Three of these hold up the front edge of a painted battery tray on a dispensing table; 60 a year are needed.

Datum: the deck's surface, midway between the front two screw threads, x to the rear.
- Deck threads: M8 at x = 0 and 258, y = ±80.
- The tray's flat underside lies 105 mm above the deck and begins at x = 41.
- Load: up to 2,000 N down, for years, with the screws staying tight.
- At the left and right places a 20 mm steel locating pin rises from the deck through this support, at x = 63 and y = 40 to one side or the other. The pin takes all side load.
- Apart from the pin, nothing may mark the tray's paint or stand above its underside.
- The deck is free for 190 mm ahead of the datum.

Acetal is soft enough to spare the paint, and it saws and drills cleanly from plate. The block is 310 x 220 x 105 mm. The tray covers 247 x 220 of it, so 2,000 N presses with about 0.04 MPa.

Acetal creeps under a tight screw. The four holes are therefore 11.1 mm, for flanged steel sleeves that carry the preload straight to the deck. Counterbores 14 mm wide and 14 deep leave the M8 heads 4 mm below the top.

The pin holes are 20.2 mm, 0.1 clear all round, to keep the pin off the plastic. There is one at each side, at y = ±40, though no place uses both. That way one part serves left, middle and right. The two outer corners have 6 mm bevels.

The model, in CadQuery:

```python
"""Front block. x = 0 is its outer end, 22 mm ahead of the brief's datum; z = 0 is the deck."""

import cadquery as cq

BOTH = (-1, 1)
HEAD_ROOM = {3: 6, 4: 8, 5: 10, 6: 11, 8: 14}
BLOCK_W = 220
BLOCK_H = 105
FRONT_BLOCK_L = 310
BLOCK_SINK = 14
BLOCK_SCREWS = [(x, s * 80) for x in (22, 280) for s in BOTH]  # from the block's outer end
BLOCK_BEVEL = 6
PIN_AT = (85, 40)
SLEEVE_HOLE = 11.1
PIN_HOLE = 20.2


def tray_block(length):
    return (
        cq.Workplane("XY")
        .box(length, BLOCK_W, BLOCK_H, centered=(False, True, False))
        .edges("|Z and <X")
        .chamfer(BLOCK_BEVEL)
        .faces(">Z")
        .workplane(origin=(0, 0, BLOCK_H))
        .pushPoints(BLOCK_SCREWS)
        .cboreHole(SLEEVE_HOLE, HEAD_ROOM[8], BLOCK_SINK)  # steel sleeves take the screws' preload
    )


support = (
    tray_block(FRONT_BLOCK_L)
    .faces(">Z")
    .workplane(origin=(0, 0, BLOCK_H))
    .pushPoints([(PIN_AT[0], s * PIN_AT[1]) for s in BOTH])
    .hole(PIN_HOLE)  # for a locating pin
)

result = support
```
